This is the belly cover of a camera drone. It keeps dust off a battery tray; other parts carry the flight loads. Origin: centre of the top seam, x forward, z up, mm.

- Flange under a plate edged (142,0), (131,57.5), (104,83), (60,107), (20,133.5), mirrored, with 38 wide tabs to radius 147 every 60° from 30°. Rubber stops 16 wide, plus 3 free each side, seat at radius 144.
- M2 screws: (±137.2,±24.5), (±70.5,±97.8), (±24.6,±126.8).
- Tray inside: 122.6 wide, x -101 to 106.5.
- M3 standoffs clamp the floor to the tray at (±70,±50), (±85,±50), underside z -55; 44 N in all.
- Leg cases 32x44, corners R5, centred (0,±82.2), pass right through; 6 mm pegs at (±10,±52).
- A door fills everything behind x -102, up to z -5.
- Through the floor: socket 7x20 at (97,0), switch lever at (108,0), USB 3x7.6 at (106,13).
- Dry sites, 40 °C; 150 yearly.

A cover with no flight load can be thin. I form it from 1.2 mm ABS sheet in one hollow mould and rout the edge and openings afterwards; 150 a year suits a single simple mould. Only the flange keeps the 1.2 mm that the program draws throughout. The tub has about 1.6 times the area of its mouth, so its walls and floor average 1.2 / 1.6 = 0.75 mm, and the floor's edge comes out thinner still. Measure it there on the first shell: below 0.5 mm, a plug must push the sheet down before the vacuum is drawn. A thicker sheet is no cure, as the rubber stops grip plate and flange together at 3.2 mm.

The tub is narrow at the floor, where it follows the tray, and flares out to the wide flange. Near the floor's corners the sides lean only about 1°, too little for a mould that the sheet shrinks onto. That is why the mould is hollow: the cooling tub shrinks about 0.4 mm away from each side and comes free. The floor's edge is rounded so that the sheet isn't drawn into a sharp corner.

The standoffs' 44 N pulls downward, and their screws carry it straight into the tray. The sheet is only clamped between tray and standoff, so it needs only clearance holes there. The leg cases get openings with 0.4 mm all round, and the pegs 7 mm holes. The rear is cut away for the door, leaving a 5 mm band under the seam that ties the two sides together. Two 2 mm holes near the front drain the tub.

CAD program (build123d, mm):

```python
"""Lower shell. Here the seam is at z = 339, not 0; x and y are as in the brief."""

import math
from functools import cache
from build123d import *

DOWN = (Align.CENTER, Align.CENTER, Align.MAX)
AHEAD = (Align.MIN, Align.CENTER)
CUT, KEEP = Mode.SUBTRACT, Mode.INTERSECT
CLEAR = {2: 2.4, 2.2: 2.6, 2.5: 2.9, 2.9: 3.3, 3: 3.4, 5: 5.5}
ARM_Z = 356
ARM_ANGLES = (330, 30, 90, 150, 210, 270)  # the first two are the front arms
DECK_Z = 341
PLATE_T = 2
SEAM_Z = DECK_Z - PLATE_T
BELLY_Z = 284
SHELL_T = 1.2
RIM_R = 147
TAB_W = 38
TAB_FLARE = 12
RIM_PLAN = [(136, 0), (134, 24), (128, 48), (116, 68), (95, 81), (69, 95), (46, 108), (23, 124), (0, 134)]  # a quarter of the tub's outline at the seam
RIM_EDGE = [(142, 0), (131, 57.5), (104, 83), (60, 107), (20, 133.5)]  # a quarter of the flange's edge
TUB_PLAN = [(125, 0), (122, 22), (115, 45), (105, 60), (92, 64), (69, 64), (46, 64), (23, 64), (0, 64)]  # a quarter of the tub's floor
TUB_ROWS = [(BELLY_Z, 0, 0, 4), (284.6, 0, 0, 2), (286, 0.02, 0, 0.6), (288, 0.06, 0.003, 0), (293, 0.13, 0.007, 0), (302, 0.27, 0.015, 0), (313, 0.43, 0.03, 0), (323, 0.6, 0.09, 0), (329, 0.76, 0.28, 0),
            (332, 0.86, 0.55, 0), (334, 0.93, 0.82, 0), (336, 0.98, 0.96, 0), (339, 1, 1, 0), (343, 1.03, 1.02, 0)]  # height, flare fore and aft, flare sideways, rounding of the floor's edge
RIM_SCREW_AT, RIM_SCREW_OUT = (1, 5, 7), 3.2  # points of the plan that have a screw, and its distance from the wall
DOOR_X = -102
DOOR_TOP = 334
SWITCH_OPENING, DRAIN_AT, DRAIN_D = (6, 13), (100, 36), 2
LOCK_R = 174
FOLD_X = -19
FOLD_Z = -4
SOCKET_D = 21.9
BUFFER_BACK = 4
BUFFER_NOTCH = (22, 3.2)
FOLD_STOP_R = LOCK_R + FOLD_X - (SOCKET_D / 2 + FOLD_Z)
TRAY_Z = BELLY_Z + SHELL_T
SWITCH_AT, USB_AT, JACK_AT = (108, 0), (106, 13), (97, 0)
USB = (3, 7.6, 6)
JACK = (7, 20, 6)
SKID_Y = 190
FOOT_D = 27
SKID_Z = FOOT_D / 2
PIVOT_Z = 289
SPLAY = 21
PIVOT_Y = SKID_Y - (PIVOT_Z - SKID_Z) * math.tan(math.radians(SPLAY))
PEG_X = 10
PEG_Y = 52
PEG_D = 6
CASE_W = 32
CASE_R = 5
CASE_TOP = SEAM_Z - PIVOT_Z
CASE_SIDE = [(-24, -20.5), (-2, -20.5), (8, -8), (9, 12), (20, 39), (20, CASE_TOP), (-24, CASE_TOP)]
STANDOFF_X = (70, 85)
STANDOFF_Y = 50
ARMS = [Rot(0, 0, a) * Pos(0, 0, ARM_Z) for a in ARM_ANGLES]


def spots(points, z=0, turn=Location()):
    """Places of screws at height z: heads up, or as turned."""
    return [Pos(x, y, z) * turn for x, y in points]


def all_round(quarter):
    half = quarter + [(-x, y) for x, y in quarter[-2::-1]]
    return half + [(x, -y) for x, y in half[-2:0:-1]]


def grown(ring, by):
    ways = [Vector(b[1] - a[1], a[0] - b[0]).normalized() for a, b in zip(ring[-1:] + ring, ring[1:] + ring[:1])]
    return [(x + by * w.X, y + by * w.Y) for (x, y), w in zip(ring, ways)]


RIM_SCREWS = [(a * x, b * y) for x, y in (grown(all_round(RIM_PLAN), RIM_SCREW_OUT)[k] for k in RIM_SCREW_AT) for a in (1, -1) for b in (1, -1)]
PEGS = [(a * PEG_X, b * PEG_Y) for a in (1, -1) for b in (1, -1)]
DRAINS = [(DRAIN_AT[0], s * DRAIN_AT[1]) for s in (-1, 1)]
STANDOFFS = [(a * x, b * STANDOFF_Y) for a in (1, -1) for x in STANDOFF_X for b in (1, -1)]


def drill(places, d, depth):
    with Locations(*places):
        Cylinder(d / 2, depth, align=DOWN, mode=CUT)


def block(x, y, z, mode=Mode.ADD):
    """A box between two values of each axis."""
    with Locations((sum(x) / 2, sum(y) / 2, sum(z) / 2)):
        Box(abs(x[1] - x[0]), abs(y[1] - y[0]), abs(z[1] - z[0]), mode=mode)


def both(half):
    return -half, half


def outline(points, radius=0):
    with BuildSketch() as sketch:
        with BuildLine():
            Polyline(points, close=True)
        make_face()
        if radius:
            fillet(sketch.vertices(), radius)
    return sketch.sketch


def skin(rings, wall=0):
    """A smooth solid through level rings of points, from its closed end to its open one; with wall, the room inside it."""
    up = 1 if rings[0][0].Z > rings[-1][0].Z else -1
    wires = []
    for k, ring in enumerate(rings):
        before, after = rings[max(k - 1, 0)], rings[min(k + 1, len(rings) - 1)]
        inward = [(after[i] - before[i]).cross(ring[(i + 1) % len(ring)] - ring[i - 1]).normalized() * -up for i in range(len(ring))]
        if k in (0, len(rings) - 1):
            inward = [Vector(v.X, v.Y, -up) if k else Vector(0, 0, -up) for v in inward]
        wires.append(Wire([Edge.make_spline([p + v * wall for p, v in zip(ring, inward)], periodic=True, parameters=list(range(len(ring) + 1)))]))
    return Solid.make_loft(wires)


def tub_rings():
    return [[Vector(a + (x - a) * along, b + (y - b) * across, z) for (a, b), (x, y) in zip(grown(all_round(TUB_PLAN), -edge), all_round(RIM_PLAN))] for z, along, across, edge in TUB_ROWS]


@cache
def lower_skin(wall=0):
    return skin(tub_rings(), wall)


@cache
def rim_outline():
    """The seam's flange, with a tab under each arm."""
    nose, shoulder, *flank = RIM_EDGE
    with BuildSketch() as rim:
        with BuildLine():
            ThreePointArc((shoulder[0], -shoulder[1]), nose, shoulder)
            mirror([Line(shoulder, flank[0]), ThreePointArc(flank), Line(flank[-1], (0, flank[-1][1]))], Plane.XZ)
            mirror(about=Plane.YZ)
        make_face()
        with PolarLocations(RIM_R, len(ARMS), ARM_ANGLES[0]):
            add(outline([(0, -TAB_W / 2), (0, TAB_W / 2), (-TAB_W, TAB_W / 2 + TAB_FLARE), (-TAB_W, -TAB_W / 2 - TAB_FLARE)], 4))
        fillet([v for edge in rim.edges().filter_by(GeomType.CIRCLE) if edge.radius > TAB_W for v in edge.vertices()], 3.5)
    return rim.sketch


@cache
def notched_rim():
    """The same, with a notch for each rubber stop."""
    width, radius = BUFFER_NOTCH
    with BuildSketch() as rim:
        add(rim_outline())
        with PolarLocations(FOLD_STOP_R - BUFFER_BACK, len(ARMS), ARM_ANGLES[0]):
            RectangleRounded(width, width, radius, align=AHEAD, mode=CUT)
    return rim.sketch


@cache
def belly_openings():
    with BuildSketch() as openings:
        for place, (length, width, _) in ((JACK_AT, JACK), (USB_AT, USB)):
            with Locations(place):
                RectangleRounded(length + 1.4, width + 1.4, 1.5)
        with Locations(SWITCH_AT):
            RectangleRounded(*SWITCH_OPENING, 1.5)
    return openings.sketch


@cache
def case_plan(play=0):
    with BuildSketch() as plan:
        with Locations((0, (CASE_SIDE[0][0] + CASE_SIDE[-2][0]) / 2)):
            RectangleRounded(CASE_W + 2 * play, CASE_SIDE[-2][0] - CASE_SIDE[0][0] + 2 * play, CASE_R + play)
    return plan.sketch


with BuildPart() as shell:
    with BuildSketch(Plane.XY.offset(SEAM_Z)):
        Circle(RIM_R + 20)
    extrude(amount=-SHELL_T)
    add(lower_skin())
    add(lower_skin(SHELL_T), mode=CUT)
    with BuildSketch(Plane.XY.offset(SEAM_Z - 80)):
        add(notched_rim())
    extrude(amount=80, mode=KEEP)
    block((-2 * RIM_R, DOOR_X), both(RIM_R), (BELLY_Z - 1, DOOR_TOP), CUT)
    with BuildSketch(Plane.XY.offset(BELLY_Z - 1)):
        with PolarLocations(PIVOT_Y, 2, 90), Locations(Rot(0, 0, -90)):
            add(case_plan(0.4))
    extrude(amount=SEAM_Z - BELLY_Z + 2, mode=CUT)
    with BuildSketch(Plane.XY.offset(BELLY_Z - 1)):
        add(belly_openings())
    extrude(amount=4, mode=CUT)
    drill(spots(STANDOFFS, TRAY_Z + 1), CLEAR[3], 4)
    drill(spots(PEGS, TRAY_Z + 1), PEG_D + 1, 4)
    drill(spots(DRAINS, TRAY_Z + 1), DRAIN_D, 4)
    drill(spots(RIM_SCREWS, SEAM_Z + 1), CLEAR[2], 3)

result = shell.part
```
